If one pole of a breaker trips, this cam passes the trip to a shared bar, and in the other poles from the bar to the latch. Datum: the bar's axis, at the pole's middle; X back, Y up, mm.

- Bar: 4 mm square, through the cam.
- Case bearings: 7.85 bore, from 5.2 to 7.9 either side.
- A falling cradle, 1.5 thick, comes down at X 6, from Y 5.2 to 2.7.
- Latch plate: top face at Y −4.7, pivot at (−9, −5.3). Its latch, 25.5 behind the pivot, must drop more than 0.8.
- Turn: at most 24°. A case wall at X −6.4 stops the return.
- A wire spring lies round the axis, 2.0 to 5.2 off the middle, and needs something to push on.
- Insulating; 450,000 a year.

Three arms on one hub cover all the contacts. A nose lies under the cradle, a finger stands 0.05 mm above the latch plate, and a tail carries a 2 mm peg. The peg takes the spring's leg and rests on the case wall.

The cradle turns its own cam 23°. Play between the bar and two square holes, 1.8° in each, leaves 19° for the cams in the other poles. There the finger pushes the plate down 0.58 mm at 10.1 mm from the plate's pivot, which gives 1.5 mm at the latch, 1.8 times what is needed.

Glass-filled PBT insulates and moulds in quantity. The part is symmetrical and parts on its middle plane, with the arms 4 mm thick. The hub is 7.7 mm across and 15.4 mm long, so it runs in both bearings. The square hole is 4.1 mm at the middle and opens to 4.26 mm at the ends for draft. The middle does the driving, with little play on the bar.

The model, in build123d:

```python
"""Trip cam, drawn about the bar's axis. The armature is the latch plate; ARMATURE_AT and CAM_AT are places in the breaker's case."""

from math import radians, tan
from build123d import *

DRAFT = 0.6
ARMATURE_AT, ARMATURE_T = (8, 34), 1.2
ARMATURE_FACE = ARMATURE_AT[1] + ARMATURE_T / 2
CAM_AT = (17, 39.3)
CAM_HUB_D = 7.6
CAM_END = 7.7
CAM_SIDE = 2
FINGER_L, FINGER_Y = 3.2, ARMATURE_FACE + 0.05 - CAM_AT[1]
PEG_AT, PEG_D, PEG_END = Vector(-5.3, 4.2), 2, 4.8  # on the tail: rests on the case and takes the cam spring
CAM = [(-3, 0), (-5.9, 3.8), (-4.9, 4.8), (-1.2, 2.9),  # tail
       (1, 3), (6, 5.3, 0.8), (6, 3, 0.8), (3.3, 0.6),  # nose under the cradle's heel
       (FINGER_L, -2), (FINGER_L, FINGER_Y), (1.8, FINGER_Y), (1, -3)]  # finger on the armature
BAR_W = 4
BAR_R = 0.4
BAR_PLAY = 0.1


def outline(points, r=0.6):
    """A polygon with round corners; a third number is that corner's own radius."""
    with BuildSketch(mode=Mode.PRIVATE) as sketch:
        with BuildLine():
            FilletPolyline(*[p[:2] for p in points], radius=[p[2] if len(p) > 2 else r for p in points], close=True)
        make_face()
    return sketch.face()


def corners(x0, y0, x1, y1):
    return [(x0, y0), (x1, y0), (x1, y1), (x0, y1)]


def disc(at, d):
    return Face(Wire.make_circle(d / 2)).moved(Pos(*at))


def drafted(face, start, end, edge=0, draft=DRAFT):
    """A prism from Z = start to end that narrows by the draft; edge rounds its far rim."""
    solid = Solid.extrude(face, (0, 0, abs(end - start)))
    if draft:
        solid = solid.draft(solid.faces().sort_by(Axis.Z)[1:-1], Plane.XY, draft)
    if edge:
        solid = solid.fillet(edge, solid.faces().sort_by(Axis.Z)[-1].edges())
    return (solid if end > start else solid.mirror(Plane.XY)).moved(Pos(Z=start))


with BuildPart() as cam:
    add(drafted(outline(CAM), 0, CAM_SIDE))
    add(drafted(disc((0, 0), CAM_HUB_D + 0.1), 0, CAM_END, 0.3))
    add(drafted(disc(PEG_AT, PEG_D), 0, PEG_END))
    side = (BAR_W + BAR_PLAY) / 2 + CAM_END * tan(radians(DRAFT))
    add(drafted(outline(corners(-side, -side, side, side), BAR_R), CAM_END, 0), mode=Mode.SUBTRACT)
    mirror(about=Plane.XY)

result = cam.part
```
